Laboratory staff look into an analyser through its shut hood. This pane closes the hood's opening from inside, from the front round to the right cheek.

- Datum, mm: x=0 middle, y=0 front face, z=0 bench.
- Hood: 1.5 mm painted steel. Inner faces: front y=1.5; 45° chamfer from x=179.4, y=1.5 to x=223.5, y=45.6; cheek x=223.5. Its inner bend radius is 1.5.
- Opening: z 199 to 312. The left edge slants from x=-127 at the foot to x=-173 at the head, with corner radii of 20 and 24. The right end is on the cheek at y=80.
- No gap for fingers or splashes, and a smooth outside for wiping with bleach.
- Room inside: a flange bend on the cheek begins at y=96, and a fixed guard stands at x=215.5 below z=198, from its front edge at y=42 rearward.
- Room temperature 15 to 30 °C.
- 150 pieces a year.

The pane must be see-through, follow two 45° corners and leave no gap. Dark acrylic of 3 mm is laser cut flat, then bent hot over a form. The inner bend radius is 4 mm, which makes the outer one 7 mm. That is wider than the hood's 1.5 mm inner radius, so the pane's corners don't foul the steel.

It is glued behind the opening, which keeps screws off the outside. The lap is 10 mm at head, foot and right end. At the left the pane is cut square at x=-173: the slant is already in the steel, and the rounded upper corner still leaves about 12 mm of lap.

Acrylic expands about 0.06 mm per metre and kelvin more than steel. Over the 352 mm front and 15 K that is 0.06 x 0.352 x 15 = 0.3 mm, so the glue has to stay elastic.

That glue needs room in front of the guard. With its front edge at y=42, the guard is (177.9 - 215.5 + 42) / 1.414 = 3.1 mm behind the steel chamfer and the pane fills 3 mm of that, so 0.5 mm of glue would push the pane 0.4 mm into the guard. The guard's designer is therefore asked to cut that edge back 3 mm, to y=45, which leaves (177.9 - 215.5 + 45) / 1.414 - 3 = 2.2 mm for glue and play. The guard still covers the hood's finger notch, which begins at y=50. The pane keeps its 3 mm and its full lap, and so fits only with the guard cut back.

CAD program (build123d, mm):

```python
"""Window."""

import math
from build123d import *

HALF = 225
CHAMFER = 45
FRONT = HALF - CHAMFER
SKIN = 1.5
INNER = HALF - SKIN
WINDOW_Z = (199, 312)
WINDOW_X = (-173, -127)
WINDOW_Y, PANE, LAP = 80, 3, 10  # the opening's end on the right cheek; the pane's thickness and lap


def folded(t, *walls, beside=(), r=None):
    """Sheet metal from the outer corners of its walls. Each wall is bent from the first earlier one that it meets; other meeting edges, and those of the walls beside it, are left as vees for welding."""
    outer = (r or t) + t
    whole = [Face(Wire.make_polygon(w)) for w in (*walls, *beside)]
    middle = sum((f.center() for f in whole), Vector()) / len(whole)
    out = [f.normal_at() * math.copysign(1, f.normal_at().dot(f.center() - middle)) for f in whole]
    faces, bends = list(whole), {}
    for b in range(len(whole)):
        for a in range(min(b, len(walls))):
            for e in [e for e in whole[b].edges() if whole[a].distance_to(e @ 0.4) + whole[a].distance_to(e @ 0.6) < 1e-6]:
                bent, angle = b < len(walls) and b not in bends, out[a].get_angle(out[b])
                back = (outer if bent else t) * math.tan(math.radians(angle / 2)) + 0.05 * (not bent)
                way = out[a].cross(out[b]).normalized()
                steps = out[a].cross(way) * back, way.cross(out[b]) * back
                p, q = e @ 0 - (e % 0) * outer, e @ 1 + (e % 0) * outer
                for k, step in zip((a, b), steps):
                    faces[k] = faces[k].cut(Face(Wire.make_polygon([p, q, q + step, p + step]))).faces().sort_by(SortBy.AREA)[-1]
                if bent:
                    bends[b] = a, Axis(p + steps[0] - out[a] * outer, way), angle
    solids = [Solid.extrude(f, n * -t) for f, n in zip(faces[: len(walls)], out)]
    for b, (a, axis, angle) in bends.items():
        spans = [[(Vector(v) - axis.position).dot(axis.direction) for v in faces[k].vertices() if (Vector(v) - axis.position - out[k] * outer).cross(axis.direction).length < 1e-4] for k in (a, b)]
        p, q = [axis.position + axis.direction * s for s in (max(map(min, spans)), min(map(max, spans)))]
        solids.append(Solid.revolve(Face(Wire.make_polygon([p + out[a] * outer, q + out[a] * outer, q + out[a] * (outer - t), p + out[a] * (outer - t)])), angle, axis))
    add(solids[0].fuse(*solids[1:], tol=1e-5).clean())


def upright(a, b, z0, z1):
    return [(*a, z0), (*b, z0), (*b, z1), (*a, z1)]


inset = SKIN * math.tan(math.radians(22.5))
path = [(WINDOW_X[0], SKIN), (FRONT - inset, SKIN), (INNER, CHAMFER + inset), (INNER, WINDOW_Y + LAP)]
with BuildPart() as window:
    folded(PANE, *[upright(a, b, WINDOW_Z[0] - LAP, WINDOW_Z[1] + LAP) for a, b in zip(path, path[1:])], r=4)

result = window.part
```
